Fix a drone's leg, an 18 mm tube that leans outward by 21.5 degrees, to the flat underside of its frame plate. The datum is where the leg's axis meets the plate: two M4 screws come straight down through the plate, 7 mm inboard and 7 mm outboard of it, and the tube's top lies 18 mm down the leg, with a 3.4 mm cross hole for an M3 bolt at 33 mm, running fore and aft. In a hard landing the foot, 127 mm further out and 322 mm lower, is pushed up with 190 N. The leg must be replaceable with hand tools in a farm workshop, and 800 of these parts are needed a year.

A landing tries to pry the part off the plate. About its outer edge the load makes roughly 190 × 0.113 = 21 N m, which pulls on the inboard screw with some 0.9 kN. That is well within an M4 screw, given enough thread, so the head is solid above the tube and tapped 8.6 mm deep.

The part is turned from 6061-T6 bar with everything round the leg's axis: a 26 mm head, then a 24 mm sleeve down to 44 mm. The 18.1 mm bore holds 26 mm of tube behind a wall of nearly 3 mm.

The lean is made in a single cut. The head's top is milled off at 21.5 degrees on an angle plate, and the two threads are tapped square to that face in the same setting.

The leg's bolt passes through at 33 mm. It runs fore and aft, so its holes lie where sideways bending stresses the tube least, and undoing it frees the leg from the socket.

CAD program (build123d, mm):

```python
"""Leg socket. The origin is where the leg's axis meets the plate; z runs up the leg, so the plate's underside lies tilted, and x points outboard."""

from build123d import *

PITCH = {3: 0.5, 4: 0.7}
CLEAR = {3: 3.4, 4: 4.5}
BOND_GAP = 0.1
LEG_D = 18
LEG_LEAN = 21.5
LEG_HEAD_D, LEG_HEAD_L, LEG_SLEEVE_D, LEG_SLEEVE_L, LEG_TOP, LEG_BOLT_Z = 26, 16, 24, 44, 18, 33
LEG_SCREW_XS = (-7, 7)


def grown(points, by):
    """The polygon's corners, anticlockwise, with every side moved out."""
    corners = [Vector(p) for p in points]
    if sum(a.cross(b).Z for a, b in zip(corners, corners[1:] + corners[:1])) < 0:
        corners.reverse()
    normals = [(b - a).normalized().cross(Vector(0, 0, 1)) for a, b in zip(corners, corners[1:] + corners[:1])]
    return [p + (n + m) * (by / (1 + n.dot(m))) for p, n, m in zip(corners, normals, normals[-1:] + normals[:-1])]


def outline(points, radius=0, grow=0, plane=Plane.XY):
    """A polygon, grown all round, with rounded corners."""
    with BuildSketch(plane) as sketch:
        Polygon(*grown(points, grow), align=None)
        if radius:
            fillet(sketch.vertices(), radius)
    return sketch.sketch


def spin(points, mode=Mode.ADD):
    """Revolves a half section (r, z) about the z axis."""
    revolve(outline(points, plane=Plane.XZ), Axis.Z, mode=mode)


def rod(d, at, along, length, mode=Mode.ADD):
    add(Solid.make_cylinder(d / 2, length, Plane(at, z_dir=along)), mode=mode)


def hole(d, at, along, depth):
    rod(d, at, along, depth, Mode.SUBTRACT)


def tapped(size, at, along, depth):
    """A blind tapped hole, drilled three pitches deeper."""
    hole(size, at, along, depth)
    hole(size - PITCH[size], at, along, depth + 3 * PITCH[size])


def level(z=0):
    """A level plane, as a leg sees it."""
    return Plane((0, 0, z)).rotated((0, LEG_LEAN, 0))


head, sleeve, bore = LEG_HEAD_D / 2, LEG_SLEEVE_D / 2, (LEG_D + BOND_GAP) / 2
with BuildPart() as socket:
    spin([(0, 6), (head, 6), (head, 2 - LEG_HEAD_L), (sleeve, -LEG_HEAD_L), (sleeve, 0.5 - LEG_SLEEVE_L), (sleeve - 0.5, -LEG_SLEEVE_L),
          (bore + 0.5, -LEG_SLEEVE_L), (bore, 0.5 - LEG_SLEEVE_L), (bore, -LEG_TOP), (0, -LEG_TOP)])
    split(bisect_by=level(), keep=Keep.BOTTOM)
    for x in LEG_SCREW_XS:
        tapped(4, level().from_local_coords((x, 0)), -level().z_dir, 8.6)
    hole(CLEAR[3], (0, -head, -LEG_BOLT_Z), (0, 1, 0), LEG_HEAD_D)

result = socket.part
```
